We need the front cover for the link between a walking robot's left hip and thigh. It hides the metal link and keeps fingers out; it carries no load from the robot.

Datum: the hip's roll axis, which runs along y; x left, y back, z up.

- The metal link has two 2.4 mm through holes along y at x = ±32, z = -49.5. Its front face there is y = -33. Screws can come from behind.
- Ribs on the link reach forward to y = -43, within x = ±29 and z = -55 to 3.
- The hip's own body lies behind the cover, with its front face at y = -30.6. The link swings before it from -60 to 100°.
- A separate round cap, 46 mm across, sits on the roll axis and must stay removable.
- A rear cover meets yours at y = -5.
- The thigh's rim turns below z = -64.5. It is 90 mm wide and runs from y = -55 to 45. Within it a round metal cup turns with the thigh, 84.6 mm across about x = 0, y = -5; it stands up into your cover as far as z = -56.5.

Indoor use, white, 3,000 a year.

This is a thin visible skin at 3,000 a year, so I mould it in white PC-ABS with 2 mm walls. It draws straight forward from the parting at y = -5, where it stands back 0.2 mm for its half of the seam.

Below the hip the cover is a skirt that wraps round to the parting and ends at z = -64, 0.5 mm above the thigh's rim. Its inside clears the thigh's cup by 0.7 mm. Higher up it may not reach behind the hip's front face, so there it is only a shallow front, cut off at y = -31.1. That leaves 0.5 mm for the swing. Its top is a gable with a rounded peak.

A 46.6 mm window leaves 0.3 mm round the cap. Two posts end on the link at y = -33 and take 2.2 x 13 tapping screws from behind, so no screw shows in front. They are cored, so that the skin doesn't sink over them.

The posts have no gussets. Inner gussets would reach x = ±28.6 at y = -43, where the link's ribs stand, and leave no room between them. Posts under 8 mm long stand without them, and these keep 0.8 mm from the ribs.

The posts' holes end at the skin, 7.8 mm from the link, and that sets the screws' length. Their heads lie at y = -26, so 2.2 x 16 would reach y = -42 and press 1.2 mm into the visible skin. 2.2 x 13 end at y = -39, and still reach 6 mm into the posts.

The skirt's upper edges run 26 mm along the draw, too far to go without draft. They lean 1°, so that they rise 0.5 mm toward the front. The lean starts at the parting, where the hip swings closest to them, and takes no room there.

The model, in FreeCAD:

```python
"""Left hip yoke front."""

import math
import FreeCAD as App
import Part
from FreeCAD import Vector

X = Vector(1, 0, 0)
FRONT = Vector(0, -1, 0)
HIP_YAW = Vector(0, -5, -56)  # from the hip roll axis
HIP_SEAM = -64
WALL, SEAM, DRAFT = 2, 0.2, 1.5  # SEAM: each half stands back so far from the parting
CORNER_R = 1  # in a corner where two walls meet
POST_R, PILOT_R, PILOT_DEPTH, PILOT_DRAFT, BOSS_DRAFT, END_DRAFT = 2.1, 0.9, 18, 0.55, 0.7, 0.7  # a post is cored down to the skin, as far as its pin may reach
ROW_PITCH = 9
FAR = 300  # length of a cutter that passes right through
HIP_DEPTHS = (10, 30.6), (24, 38)  # of the hip's own body, toward front and back: where its edge starts to round, and its face
HIP_ROLL_ROWS = [(HIP_SEAM, -45, 45, -54, 44, (2.4, 2.4), -5), (-45, -45, 45, -52, 42, (2.8, 2.4), -5), (-20, -43, 43, -50, 40, (3.6, 2.4), -5), (10, -43, 43, -48, 40, (4.4, 2.4), -5),
                 (24, -43, 43, -47, 40, (4.6, 2.4), -5), (50, -43, 43, -38, 40, (5, 2.4), -5)]
GABLE = [(-60, 60, 0), (-60, -12, 0), (-41, 16, 14), (0, 47, 12), (41, 16, 14), (60, -12, 0), (60, 60, 0)]
HIP_CAP_R = 23
HIP_ROLL_MOUNTS = [(Vector(s * 32, -27.5, -49.5), 5.5) for s in (1, -1)]  # for tapping screws 2.2 x 13; 16 long, they would press into the skin
GAP = 0.5  # between the hip's front face and this cover, which swings before it


def slope(degrees):
    return math.tan(math.radians(degrees))


def outline(corners, inset, height):
    """A closed wire through corners (x, z, radius), set in by inset; its height is toward the front."""
    points = [Vector(u, -height, v) for u, v, _ in corners]
    ways = [(b - a).normalize() for a, b in zip(points, points[1:] + points[:1])]
    ends, arcs = [], []
    for (_, _, r), p, a, b in zip(corners, points, ways[-1:] + ways, ways):
        turn = math.atan2(a.cross(b).dot(FRONT), a.dot(b))
        point = p + FRONT.cross(a + b) * (inset / (1 + a.dot(b)))
        if not r:
            ends.append((point, point))
            arcs.append(None)
            continue
        hand = math.copysign(1, turn)
        radius = r - inset * hand
        leg = radius * math.tan(abs(turn) / 2)
        start, end = point - a * leg, point + b * leg
        center = start + FRONT.cross(a) * (radius * hand)
        middle = center + (point - center).normalize() * radius
        ends.append((start, end))
        arcs.append(Part.Arc(start, middle, end).toShape())
    edges = []
    for k, (start, end) in enumerate(ends):
        if arcs[k]:
            edges.append(arcs[k])
        edges.append(Part.LineSegment(end, ends[(k + 1) % len(ends)][0]).toShape())
    return Part.Wire(edges)


def prism(corners, start, end, draft, inset=0):
    """The outline from one height to another; it narrows toward the end by the draft."""
    return Part.makeLoft([outline(corners, inset, start), outline(corners, inset + slope(draft) * abs(end - start), end)], True, True)


def section(x, y0, y1, z0, z1, below, above, mid, lean):
    """The outline across a body at x: four curves, whose halves lean in from the parting by the draft."""
    y, edges = (y0 + y1) / 2, []
    for z, fullness, sides in ((z0, below, (y0, y1)), (z1, above, (y1, y0))):
        k = (8 * 2 ** (-1 / fullness) - 4) / 3
        for side, order in zip(sides, (1, -1)):
            shoulder = side + math.copysign(min(lean * abs(z - mid) * k, abs(y - side) * 0.4), y - side)
            # rows run up, the covers part front from back
            poles = [Vector(side, mid, x), Vector(shoulder, mid + k * (z - mid), x), Vector(y + k * (shoulder - y), z, x), Vector(y, z, x)]
            curve = Part.BezierCurve()
            curve.setPoles(poles[::order])
            edges.append(curve.toShape())
    return Part.Wire(edges)


def even(rows, pitch):
    """Rows at even steps, on curves that pass through the given ones and never overshoot them."""
    steps = [math.hypot(b[0] - a[0], max(abs(v - u) for u, v in zip(a[1:5], b[1:5]))) for a, b in zip(rows, rows[1:])]
    rates = [[(v - u) / h for u, v in zip(a, b)] for a, b, h in zip(rows, rows[1:], steps)]
    slopes = [rates[0], *([2 * p * q / (p + q) if p * q > 0 else 0 for p, q in zip(a, b)] for a, b in zip(rates, rates[1:])), rates[-1]]
    out, count = [], min(max(round(sum(steps) / pitch), 12), 26)
    for i in range(count):
        s, k = i * sum(steps) / (count - 1), 0
        while k < len(steps) - 1 and s > steps[k]:
            s, k = s - steps[k], k + 1
        t, h = s / steps[k], steps[k]
        out.append([(1 + 2 * t) * (1 - t) ** 2 * a + t * (1 - t) ** 2 * h * p + t * t * (3 - 2 * t) * b + t * t * (t - 1) * h * q
                    for a, b, p, q in zip(rows[k], rows[k + 1], slopes[k], slopes[k + 1])])
    return out


def neighbours(rows):
    return [(rows[max(k - 1, 0)], rows[min(k + 1, len(rows) - 1)]) for k in range(len(rows))]


def laid(rows, wall=0):
    """The rows set in by wall; an open end of a room runs on past the skin."""
    rows = [(*r[:5], *r[5], r[6]) for r in rows]
    rows = [(r[0], *(r[i] + wall * math.hypot(1, (b[i] - a[i]) / (b[0] - a[0])) * (1 if i % 2 else -1) for i in range(1, 5)), *r[5:])
            for r, (a, b) in zip(rows, neighbours(rows))]
    rows[0] = (rows[0][0] - wall / 4, *rows[0][1:])
    rows[-1] = (rows[-1][0] + wall / 4, *rows[-1][1:])
    return even(rows, ROW_PITCH)


def body(rows, wall=0):
    """A smooth solid through rows. Its flat foot falls back from the parting by a little draft."""
    rows = laid(rows, wall)
    steep = [min(math.hypot(1, max(abs(b[1] - a[1]), abs(b[2] - a[2])) / (b[0] - a[0])), 4) for a, b in neighbours(rows)]
    solid = Part.makeLoft([section(*r, slope(DRAFT) * s) for r, s in zip(rows, steep)], True, False, False, 8)
    if wall <= 0:
        solid = solid.cut(flat(rows[0][0], rows[0][-1], -0.01))
    return solid


def flat(foot, mid, level):
    """All below a flat foot; the face falls back on both sides of the parting."""
    low = level - 100 * slope(END_DRAFT)
    corners = [(-100, low), (0, level), (100, low), (100, level + 60), (-100, level + 60)]
    points = [Vector(-FAR, mid + u, foot - v) for u, v in corners]
    return Part.Face(Part.makePolygon(points + points[:1])).extrude(X * (2 * FAR))


def post(tip):
    """A hollow post; the cover's skin ends it."""
    stem = Part.makeCone(POST_R, POST_R + slope(BOSS_DRAFT) * 90, 90, tip, FRONT)
    return stem.cut(Part.makeCone(PILOT_R, PILOT_R - slope(PILOT_DRAFT) * PILOT_DEPTH, PILOT_DEPTH, tip, FRONT))


def hip_roll_form(wall):
    sleeve, gable = body(HIP_ROLL_ROWS, wall), prism(GABLE, -60, 60, -DRAFT, 1.2 - wall)
    form = sleeve.cut(gable).Solids[0]
    if wall != WALL:
        return form
    # rounded along the edges in which the gable meets the sleeve's skin
    skin, edges = sleeve.Shells[0], []
    for e in form.Edges:
        middle = e.valueAt((e.FirstParameter + e.LastParameter) / 2)
        if e.BoundBox.ZMin > 0 and skin.distToShape(Part.Vertex(middle))[0] < 0.01:
            edges.append(e)
    return form.makeFillet(CORNER_R, edges)


barrel = [(-60, -30, 0), (-34, -30, 0), (-20, -44.5, 25), (60, -44.5, 0), (60, 60, 0), (-60, 60, 0)]
hip = prism(barrel, -HIP_YAW.y, HIP_DEPTHS[0][1] + GAP, 1)  # drafted from the parting on, where the hip swings closest
far = Part.makeBox(2 * FAR, FAR, 2 * FAR, Vector(-FAR, HIP_YAW.y - SEAM, -FAR))
window = Part.makeCylinder(HIP_CAP_R + 0.3, 30, Vector(0, -35, 0), FRONT)

room = hip_roll_form(WALL)
for at, grip in HIP_ROLL_MOUNTS:
    room = room.cut(post(at + FRONT * grip))

result = hip_roll_form(0)
for hollow in (room, far, hip, window):
    result = result.cut(hollow)
Part.show(result)
```
